A stack of four disc springs (90 x 46 mm) needs a seat that screws into the housing from below. Datum is the housing's shoulder, heights upwards. The M100x2 thread runs from -13 to -4.15, and nothing may project below -13. There a needle bearing's shell, 32 mm across, must be kept from climbing out.

The stack stands from 0 to 18 and presses with 5.6 kN. A washer on top of it, with a 40 mm bore, may come down 6 mm and must then stop dead, at up to 7.9 kN. The shaft in the middle moves 6 mm up and down too. It carries a 25 mm sleeve up to -6 and a 38 mm nut whose lower face is at 13. The ring is tightened by hand tool. 300 a year, greased, inside the housing.

One turned piece of C45 does four jobs. Its 12 mm disc has the M100x2 thread and tightens on the shoulder, so the springs always get the same height. With about 6.6 mm of thread engaged, 7,900 / (π × 97.5 × 6.6 / 2) is roughly 8 MPa.

A 45 mm spigot rises 12 mm into the stack. It leads the discs on, and its end stops the washer after exactly 6 mm.

The bore is stepped. At the top it is 40 mm, because the 38 mm nut dips to 7 mm above the shoulder. Through the disc it narrows to 28 mm, which passes the 25 mm sleeve but covers the bearing's 32 mm shell.

Spigot, spring face and thread are cut in one chucking to keep them square. Four blind 6 mm holes take a pin spanner.

The model, in CadQuery:

```python
"""Preload ring. Tightened on the housing's shoulder. It also shuts the needle bearing in.

Z = 0 is its lower face, 12 below the shoulder.
"""

import cadquery as cq

FLOAT = 6  # travel of the washer, down to the spigot's end
NEEDLE_LIP_D = 28
RING_THREAD = 100
RING_T = 12
RING_HOLE_PCD = 84
RING_HOLE_DEPTH = 6
DISC_BORE = 46
DISC_H = 4.5
DISCS = 4
STACK_H = DISCS * DISC_H
SPIGOT_D, SPIGOT_L = DISC_BORE - 1, STACK_H - FLOAT  # it leads the discs in and ends the float
THRUST_BORE = 40

spigot = (
    cq.Workplane("XY")
    .workplane(offset=RING_T)
    .circle(SPIGOT_D / 2)
    .extrude(SPIGOT_L)
    .edges(">Z")
    .chamfer(0.5)
)

ring = (
    cq.Workplane("XY")
    .circle(RING_THREAD / 2)
    .extrude(RING_T)
    .edges("%CIRCLE")
    .chamfer(1.2)
    .union(spigot)
)

ring = ring.faces(">Z").workplane().hole(THRUST_BORE, SPIGOT_L)
ring = ring.faces(">Z").edges(cq.selectors.RadiusNthSelector(0)).chamfer(0.3)

ring = ring.faces("<Z").workplane().hole(NEEDLE_LIP_D)
ring = ring.edges(cq.selectors.RadiusNthSelector(0)).chamfer(0.5)

ring = (
    ring.faces("<Z")
    .workplane()
    .polarArray(RING_HOLE_PCD / 2, 0, 360, 4)  # for a pin spanner
    .hole(6, RING_HOLE_DEPTH)
)

result = ring
```
